All electrics of a trolley hang from this carrier under the deck. Zero is its middle, on the underside; x across, y rearward.

It screws up to three 30 mm crossmembers at y -172, -8 and 172: M5 at x ±150, in the middle row 0 and 150.

Units, centre and screw pitch:
- battery tray (-95, 37), M5, 90 x 226
- servo drive (55, 83), M4, 76 x 138; needs cooling; motor plugs at its rear end, x 35 and 75, 20.5 down
- fuses (152, 47), M4, 62 in y
- relay screw (146, 150), M5
- brake resistor (130, -113), M4, two diagonal, 37 x 35
- diode screw (-11, 96), M4
- socket (82, -46), M3, 19 in y
- controller (0, -130), six M3, 60 x 70, standing off

A trough-shaped cover, open at both ends, leaves 351 across and 80 down, less 2.5 for a seal. Twelve leads enter at the ends, plugs on: two need 26 mm, ten 18. 400 yearly.

One sheet does three jobs here: it carries the units, cools the drive and closes the cover's open ends. I take 2 mm aluminium and leave it bare, so that the drive's heat goes straight into about 1 kg of metal. It is laser-cut, with two folds.

The plate is 346 wide, which leaves 2.5 mm each side for the seal. It is 374 long, flush with the outer crossmembers. Both ends fold down as bulkheads to 77.5 below the mounting face, again 2.5 short of the cover.

All units fix from below into clinch nuts, and the controller on pressed-in standoffs, so nobody has to reach above the plate. The frame screws get 6.6 mm holes, to take up the welded frame's scatter.

Seven 18 mm entries sit in a row in the front bulkhead. The rear one has three more and the two of 26 mm, in line with the drive's motor plugs.

The part in OpenSCAD (millimetres):

```openscad
// Chassis.

$fn = 96;
eps = 0.1;

SIDES = [-1, 1];
CLEAR_M6 = 6.6;  // clearance hole, ISO 273
CLINCH_M3 = 4.2;  // holes for clinch hardware
CLINCH_M4 = 5.4;
CLINCH_M5 = 6.4;
DECK_Z = 220;
DECK_T = 2.5;
UNDER = DECK_Z - DECK_T;
TUBE = 30;
FRAME_Z = UNDER - TUBE;
CROSS_Y = [236, 400, 580];
CROSS_HOLES = [-150, 0, 150];  // a hole without a rivet nut is the tube's vent
RIVET_NUT_RIM = 1;
BAY_Y = (CROSS_Y[0] + CROSS_Y[2]) / 2;
CHASSIS_W = 346;
CHASSIS_L = 374;
CHASSIS_T = 2;
BULKHEAD_H = 77.5;
BAY_TOP = FRAME_Z - RIVET_NUT_RIM;
BAY_Z = BAY_TOP - CHASSIS_T;  // everything in the bay hangs from this face
BATTERY_AT = [-95, 445];
TRAY_HOLES = [90, 226];
DRIVE_AT = [55, 491];
DRIVE_HOLES = [76, 138];
PLUG_AT = [82, 362];
PLUG_HOLES = 19;
FUSE_AT = [152, 455];
FUSE_HOLES = 62;
RELAY_AT = [146, 537];
RELAY_HOLE = 21;
RESISTOR_AT = [130, 295];
RESISTOR_HOLES = [37, 35];
DIODE_AT = [-11, 520];
DIODE_HOLE = 16;
STANDOFF_D = 4.2;
CONTROLLER_AT = [0, 278];
CONTROLLER_HOLES = [for (x = [-60, 0, 60], y = [-35, 35]) [x, y]];
ENTRY_D = 18;
MOTOR_ENTRY_D = 26;
FRONT_ENTRY_X = [for (k = [-3:3]) 26 * k];
FRONT_ENTRY_Z = 140;
MOTOR_ENTRY_X = [35, 75];
MOTOR_ENTRY_Z = 164;
CHARGE_ENTRY = [-10, 140];
LEVER_ENTRY_X = [-37, -11];
LEVER_ENTRY_Z = 168;

function grid(pitches) = [for (i = SIDES, j = SIDES) [i * pitches[0] / 2, j * pitches[1] / 2]];
function around(centre, offsets) = [for (p = offsets) centre + p];

CHASSIS_SCREWS = [
    [CROSS_HOLES[0], CROSS_Y[0]], [CROSS_HOLES[2], CROSS_Y[0]],
    [CROSS_HOLES[1], CROSS_Y[1]], [CROSS_HOLES[2], CROSS_Y[1]],
    [CROSS_HOLES[0], CROSS_Y[2]], [CROSS_HOLES[2], CROSS_Y[2]],
];
TRAY_SCREWS = around(BATTERY_AT, grid(TRAY_HOLES));
DRIVE_SCREWS = around(DRIVE_AT, grid(DRIVE_HOLES));
FUSE_SCREWS = around(FUSE_AT, [for (s = SIDES) [0, s * FUSE_HOLES / 2]]);
RELAY_SCREWS = around(RELAY_AT, [[0, RELAY_HOLE]]);
PLUG_SCREWS = around(PLUG_AT, [for (s = SIDES) [0, s * PLUG_HOLES / 2]]);
RESISTOR_SCREWS = around(RESISTOR_AT, [for (s = SIDES) s * RESISTOR_HOLES / 2]);
DIODE_SCREWS = around(DIODE_AT, [[0, -DIODE_HOLE]]);
CONTROLLER_SCREWS = around(CONTROLLER_AT, CONTROLLER_HOLES);
M4_SCREWS = concat(DRIVE_SCREWS, FUSE_SCREWS, RESISTOR_SCREWS, DIODE_SCREWS);

t = CHASSIS_T;
end = (CHASSIS_L - t) / 2;  // middle of the bulkhead's thickness
BEND_Y = end - 1.5 * t;  // axis of the bends, t below the sheet
CORNER_R = 3;

// One skin of the folded sheet, with bends of radius r, filled down to z = -depth.
module skin(r, depth) {
    hull() {
        for (s = SIDES)
            translate([s * BEND_Y, -t]) circle(r);
        translate([-BEND_Y - r, -depth]) square([2 * (BEND_Y + r), 1]);
    }
}

// The section of the sheet, folded square with an inside radius of t.
module folded() {
    difference() {
        skin(2 * t, BULKHEAD_H + 1);
        skin(t, BULKHEAD_H + 2);
    }
}

// Front view, with the bulkheads' lower corners rounded.
module outline() {
    hull() {
        for (s = SIDES)
            translate([s * (CHASSIS_W / 2 - CORNER_R), CORNER_R - BULKHEAD_H]) circle(CORNER_R);
        translate([-CHASSIS_W / 2, 0]) square([CHASSIS_W, t + 1]);
    }
}

module screw_holes(d, places) {
    for (p = places)
        translate([p[0], p[1] - BAY_Y, -eps]) cylinder(d = d, h = t + 2 * eps);
}

module entry(d, x, y, z) {
    translate([x, y, z - BAY_Z]) rotate([90, 0, 0]) cylinder(d = d, h = 2 * t, center = true);
}

difference() {
    intersection() {
        rotate([90, 0, 90]) linear_extrude(CHASSIS_W + 2, center = true) folded();
        rotate([90, 0, 0]) linear_extrude(CHASSIS_L + 2, center = true) outline();
    }

    screw_holes(CLEAR_M6, CHASSIS_SCREWS);
    screw_holes(CLINCH_M5, concat(TRAY_SCREWS, RELAY_SCREWS));
    screw_holes(CLINCH_M4, M4_SCREWS);
    screw_holes(CLINCH_M3, PLUG_SCREWS);
    screw_holes(STANDOFF_D, CONTROLLER_SCREWS);

    for (x = FRONT_ENTRY_X) entry(ENTRY_D, x, -end, FRONT_ENTRY_Z);
    entry(ENTRY_D, CHARGE_ENTRY[0], end, CHARGE_ENTRY[1]);
    for (x = LEVER_ENTRY_X) entry(ENTRY_D, x, end, LEVER_ENTRY_Z);
    for (x = MOTOR_ENTRY_X) entry(MOTOR_ENTRY_D, x, end, MOTOR_ENTRY_Z);
}
```
